- Covers the slot through which a robot passes wafers into a coating room, so that little air or vapour crosses between transfers.
- Datum: middle of the slot, on the partition's front face. The slot is 212 wide and 24 high.
- An air cylinder in front of the partition moves the shutter straight down by 30 mm to open, at 100 mm/s and with up to 90 N.
- Its plate, 64 wide and 29 deep, is centred 16.5 in front of the partition. With the slot shut, the plate's top is 38 below the datum. It has two M5 threads, 13 to each side of the middle.
- Open, nothing may stand above the slot's lower edge, 12 below the datum.
- Wafers pass close by: no rubbing, no flaking. Solvent and developer vapour are present.
- 30 a year.

Anything that rubs makes particles beside a wafer, so the shutter covers the slot without touching. It is one angle of 1.5 mm 304 steel: a foot 30 mm deep on the cylinder's plate, and a blade that runs 1.5 mm in front of the partition. The gap round the slot's edge is 1.5 x 472 = 710 mm², a seventh of the open slot.

The blade is 234 mm wide, 11 mm past the slot at each end. From the foot it rises 55 mm. Shut, it stands 5 mm above the slot; 30 mm lower, its top edge is 1 mm below it. A taller blade would stand in the robot's way.

The plate carries only the middle 64 mm, and the fold stiffens the 85 mm that overhang at each side. Two 5.5 mm holes take the screws.

Laser and press brake suit thirty a year. The steel is passivated and left bare, because a coating could chip above the wafers' path.

CAD program (build123d, mm):

```python
"""Shutter. Sits on its cylinder's plate; the blade runs 1.5 in front of the partition.

The origin is the middle of the plate's top: with the slot shut, 38 below the brief's datum and 16.5 in front of it.
x points to the partition, y along the slot and z up.
"""

from collections import namedtuple
from build123d import *

def grid(dx, dy, about=(0, 0)):
    """The corners of a rectangle dx by dy; two points if one of the sizes is 0."""
    return sorted({(about[0] + i * dx / 2, about[1] + j * dy / 2) for i in (-1, 1) for j in (-1, 1)})


CLEAR = {2.5: 2.9, 3: 3.4, 4: 4.5, 5: 5.5, 6: 6.6, 8: 9}
SHEET = 1.5
Guided = namedtuple("Guided", "bore stroke thick wide long gap plate rod rod_pitch screw holes")
ARM_CYLINDER = Guided(16, 30, 33, 66, 60, 2, 8, 10, 46, 5, grid(0, 26))
SHUTTER = (234, 55)
CUT = Mode.SUBTRACT
CENTRE = ((0, 0),)


def both(size):
    return -size / 2, size / 2


def across(axis, span):
    """The sketch plane of a feature that spans along axis; its coordinates are the other two, in x, y, z order."""
    return Plane.XZ.offset(-max(span)) if axis == "Y" else (Plane.YZ if axis == "X" else Plane.XY).offset(min(span))


def boss(d, span, at=CENTRE, axis="Z", mode=Mode.ADD):
    with BuildSketch(across(axis, span)) as outline:
        with Locations(*at):
            Circle(d / 2)
    extrude(outline.sketch, abs(span[1] - span[0]), mode=mode)


def holes(d, span, at=CENTRE, axis="Z"):
    boss(d, span, at, axis, CUT)


def rounded_outline(plane, corners):
    """A closed sketch through corners (u, v) or (u, v, radius)."""
    with BuildSketch(plane) as outline:
        Polygon(*[corner[:2] for corner in corners], align=None)
        for u, v, radius in (corner for corner in corners if len(corner) == 3):
            fillet(outline.vertices().sort_by_distance((u, v, 0))[0], radius)
    return outline.sketch


def prism(corners, span, axis="Z", mode=Mode.ADD):
    plane = across(axis, span)
    extrude(rounded_outline(plane, corners), abs(span[1] - span[0]), dir=plane.z_dir, mode=mode)


def folded(path, t, span, axis, radius=None):
    """Sheet bent along path, which is one of its faces; the metal lies to the left of it. The inside radius is t unless given."""
    radius = radius or t
    points = [Vector(*p) for p in path]
    ways = [(b - a).normalized() for a, b in zip(points, points[1:])]
    near, far = [], []
    for point, before, after in zip(points, ways[:1] + ways, ways + ways[-1:]):
        turn = before.cross(after).Z
        other = point + Vector(0, 0, 1).cross(before + after) * (t / (1 + before.dot(after)))
        bend = ((), ()) if abs(turn) < 1e-6 else ((radius + t,), (radius,)) if turn > 0 else ((radius,), (radius + t,))
        near.append((point.X, point.Y, *bend[0]))
        far.append((other.X, other.Y, *bend[1]))
    prism(near + far[::-1], span, axis)


back = ARM_CYLINDER.thick / 2 - 1.5
with BuildPart() as part:
    folded([(-back, 0), (back, 0), (back, SHUTTER[1])], SHEET, both(SHUTTER[0]), "Y")
    holes(CLEAR[5], (0, SHEET), ARM_CYLINDER.holes)

result = part.part
```
